A fuel tester lights its glass columns with two upright fluorescent tubes behind a hinged cover. This part carries their lower holders and the cover's lower hinge.

Datum: x forward from the flat backing, y to the operator's left from the middle, z up from the base deck.

- Deck: 4.5 mm holes, screwed from below, at x 9 and 41, y ±104, and at x 53, y 0. The deck is earthed, and a toothed washer under each screw's head bonds the box to it.
- Lampholders: two snap-in bodies, 26 mm wide, 12 mm high, at y 0 and 72, z 31.3, in a face at x 65.
- Magnet catch: snap-in body, 8 mm wide, 24 mm high, in the same face at y -102, z 39.
- Hinge leaf: on a face at y 116, M3 screws at x 52.5, z 25 and 49. Cover: 3 kg × 9.81 = 29 N.
- Live lamp wires enter through the backing at y 0, z 35.
- Humidity: up to 85%.
- 200 a year.

The holders, the catch and the hinge all need flat faces at fixed places, and live wires must be covered. A folded steel box does both, and 200 a year need no dies.

It is DC01 sheet, 1.5 mm thick, laser cut, bent, welded at the corners and powder coated. It measures 232 mm wide, 65 mm deep and 70 mm high. The rear is open, because the backing closes it and the wires come in there.

Both side walls and the top are folded back from the front. The hinge on the left wall therefore pulls on a bend, not on a weld.

The foot is a 32 mm flange along the front and both sides, mitred where the strips meet. Its five 5.4 mm holes take M4 clinch nuts, and two of 4.2 mm in the left wall take M3 ones, since no spanner reaches inside once the backing is in place. The nuts' threads are masked from the powder, because the box holds live wires and is earthed through the deck's screws and their toothed washers.

The snap-in openings are 0.2 mm larger than the bodies.

The model, in build123d:

```python
"""Lower lamp box. Here x runs to the rear, and the backing's front lies at x = -15; y and z are those of the datum."""

from build123d import *

BASE_SHEET = 1.5
BASE_H = 37
FOOT_H = 28
Z_DECK = FOOT_H + BASE_H
Z_SEAM = 1340
UPRIGHT_H = Z_SEAM - Z_DECK
X_FRONT = -80
X_BACKING = -15
HALF_MID = 116
CORNER_GAP = 0.2
CLINCH = {3: (4.2, 6.3, 1.5), 4: (5.4, 7.9, 2), 5: (6.4, 8.7, 2), 6: (8.7, 11, 4)}  # hole, body, height
CLINCH_HOLE = {d: sizes[0] for d, sizes in CLINCH.items()}
BOX_H = 70
BOX_FLANGE, BOX_SCREW_X, BOX_SCREW_Y, BOX_FRONT_SCREW_X = 32, (-56, -24), 104, -68
BOX_SCREWS = [*((x, s * BOX_SCREW_Y) for x in BOX_SCREW_X for s in (-1, 1)), (BOX_FRONT_SCREW_X, 0)]
LAMP_L = 1199.4
LAMP_Y = {"Ultraviolet tube": 0, "White tube": 72}  # both columns see the whole ultraviolet tube, from the same distance
SOCKET_GAP, SOCKET_T, SOCKET_W = LAMP_L + 1, 12, 26
COVER_GAP = 1
HINGE_Z = (102, 1303)
HINGE_REACH = 13
HINGE_PITCH = 24
HINGE_X = X_FRONT - COVER_GAP / 2
CATCH_Y = -102
CATCH_Z = (104, 1316)
SOCKET_HOLE = (SOCKET_W + 0.2, SOCKET_T + 0.2)
CATCH_HOLE = (8.2, 24.2)


def at_x(x):
    """Sketch plane with coordinates y, z; it faces +x."""
    return Plane.YZ.offset(x)


def at_y(y):
    """Sketch plane with coordinates x, z; it faces -y."""
    return Plane.XZ.offset(-y)


def at_z(z):
    """Sketch plane with coordinates x, y; it faces +z."""
    return Plane.XY.offset(z)


def outline(plane, points):
    area = sum(a[0] * b[1] - a[1] * b[0] for a, b in zip(points, points[1:] + points[:1]))
    with BuildSketch(plane) as sketch:
        Polygon(*(points if area > 0 else points[::-1]), align=None)
    return sketch.sketch


def folded(plane, points, t, least_radius=0.8):
    """Section of bent sheet. The points follow one face; the metal lies to their left."""
    path = [Vector(*p) for p in points]
    ways = [(b - a).normalized() for a, b in zip(path, path[1:])]
    lefts = [Vector(-w.Y, w.X) for w in ways]
    mitres = [lefts[0], *((a + b) / (1 + a.dot(b)) for a, b in zip(lefts, lefts[1:])), lefts[-1]]
    other = [p + m * t for p, m in zip(path, mitres)]
    radius = max(t, least_radius)
    with BuildSketch(plane) as sketch:
        Polygon(*[(p.X, p.Y) for p in path + other[::-1]], align=None)
        for k in range(1, len(path) - 1):
            outer, inner = (path[k], other[k]) if ways[k - 1].cross(ways[k]).Z > 0 else (other[k], path[k])
            for corner, r in ((inner, radius), (outer, radius + t)):
                fillet(sketch.vertices().sort_by_distance(corner)[0], r)
    return sketch.sketch


def circles(plane, centres, d):
    with BuildSketch(plane) as sketch:
        with Locations(*centres):
            Circle(d / 2)
    return sketch.sketch


def windows(plane, centres, w, h, r=0):
    with BuildSketch(plane) as sketch:
        with Locations(*centres):
            RectangleRounded(w, h, r) if r else Rectangle(w, h)
    return sketch.sketch


def span(plane, u, v, r=0):
    """A rectangle between two values of each coordinate."""
    return windows(plane, [(sum(u) / 2, sum(v) / 2)], abs(u[1] - u[0]), abs(v[1] - v[0]), r)


def pair(centre, pitch):
    """Two places, pitch apart along the second coordinate."""
    return [(centre[0], centre[1] + s * pitch / 2) for s in (-1, 1)]


CUT = Mode.SUBTRACT


def lamp_box(catch_z):
    """Folded back from its front, which takes the hinge's pull, and open toward the backing; z = 0 is its mitred foot."""
    t, y, h, inner = BASE_SHEET, HALF_MID, BOX_H, HALF_MID - BOX_FLANGE
    socket_z = (UPRIGHT_H - SOCKET_GAP - SOCKET_T) / 2
    x0, x1, y0, relief = X_FRONT + 2 * t, X_FRONT + BOX_FLANGE, y - 2 * t, 2.5 * t
    mitre = [(x0, y0), (x0 + t / 2, y0), (x1 + t / 2, inner), (x1, inner - t / 2), (x0, y0 - t / 2)]
    with BuildPart() as box:
        extrude(folded(at_z(relief), [(X_BACKING, y), (X_FRONT, y), (X_FRONT, -y), (X_BACKING, -y)], t), h - 2 * relief)
        extrude(folded(at_y(0), [(X_BACKING, h), (X_FRONT, h), (X_FRONT, 0), (x1, 0)], t), y0, both=True)
        extrude(span(at_z(h), (x0, X_BACKING), (t + CORNER_GAP - y, y - t - CORNER_GAP)), -t)
        extrude(folded(at_x(x0), [(inner, 0), (y, 0), (y, h)], t), X_BACKING - x0)
        extrude(outline(at_z(0), mitre), t, both=True, mode=CUT)
        split(bisect_by=Plane.XZ, keep=Keep.BOTTOM)
        mirror(about=Plane.XZ)
        extrude(circles(at_z(0), BOX_SCREWS, CLINCH_HOLE[4]), t, mode=CUT)
        extrude(windows(at_x(X_FRONT), [(across, socket_z) for across in LAMP_Y.values()], *SOCKET_HOLE), t, mode=CUT)
        extrude(windows(at_x(X_FRONT), [(CATCH_Y, catch_z)], *CATCH_HOLE), t, mode=CUT)
        extrude(circles(at_y(y), pair((HINGE_X + HINGE_REACH, HINGE_Z[0] - Z_DECK), HINGE_PITCH), CLINCH_HOLE[3]), t, mode=CUT)
    return box.part


with BuildPart() as box:
    add(lamp_box(CATCH_Z[0] - Z_DECK))

result = box.part
```
